A cylinder rod drives a tool through a fork held between two cheeks. This part is the rear cheek, and it also locks the threaded piece that forms the front one. Datum: the plane where it meets that piece, which is also the fork's rear plane.
- Rod: M6 x 1 male thread from 4.6 mm behind the datum to 7.4 mm ahead. A shoulder lies 6.6 mm behind.
- The front piece bears on it with a ring 9.4 mm across.
- Fork slot 11 mm wide; the fork presses back with up to 900 N.
- Tightened and loosened with a common spanner.
- Dry indoor air; 20,000 a year.

A standard M6 nut is 10 mm across flats and can slip through the 11 mm slot. So I turn this one from 14 mm hexagon bar in free-cutting steel, tap it and blacken it, which is enough for dry air.

It is 4 mm thick, which stays on the 4.6 mm of thread behind the datum. The corners are bevelled at 30° on both sides, down to a flat face 13.6 mm across. Beside an 11 mm slot that face leaves two segments of 7 mm² each: 900 / 14 = 64 MPa, low for steel. Both ends of the thread are countersunk to 6.6 mm, so it starts easily and leaves no burr under the locked joint. Both faces are alike and either can go first.

The part in OpenSCAD (millimetres):

```openscad
// Rod nut, from its rear face at z = 0; z points ahead, and the datum is the front face at z = HEX_T.

$fn = 96;
eps = 0.01;

M6 = 6;
HEX = 14;
HEX_T = 4;
HEX_FACE_D = 13.6;
HEX_BEVEL = 30;
M6_SINK = 6.6;

// Revolves a half section about z, from [diameter, z] corners.
module revolved(corners) {
    rotate_extrude()
        polygon([for (c = corners) [c[0] / 2, c[1]]]);
}

// A hexagon whose corners are bevelled down to face_d at both ends.
module hexagon(flats, z0, z1, face_d) {
    corners = flats / cos(30) + 0.1;
    drop = (corners - face_d) / 2 * tan(HEX_BEVEL);
    intersection() {
        translate([0, 0, z0])
            linear_extrude(z1 - z0)
                circle(flats / 2 / cos(30), $fn = 6);
        revolved([
            [0, z0], [face_d, z0], [corners, z0 + drop],
            [corners, z1 - drop], [face_d, z1], [0, z1]
        ]);
    }
}

// A through hole with a 90 degree countersink at both ends.
module countersunk_hole(d, sink_d, depth) {
    sink = (sink_d - d) / 2;
    revolved([
        [0, -eps], [sink_d + 2 * eps, -eps], [d, sink],
        [d, depth - sink], [sink_d + 2 * eps, depth + eps], [0, depth + eps]
    ]);
}

difference() {
    hexagon(HEX, 0, HEX_T, HEX_FACE_D);
    countersunk_hole(M6, M6_SINK, HEX_T);
}
```
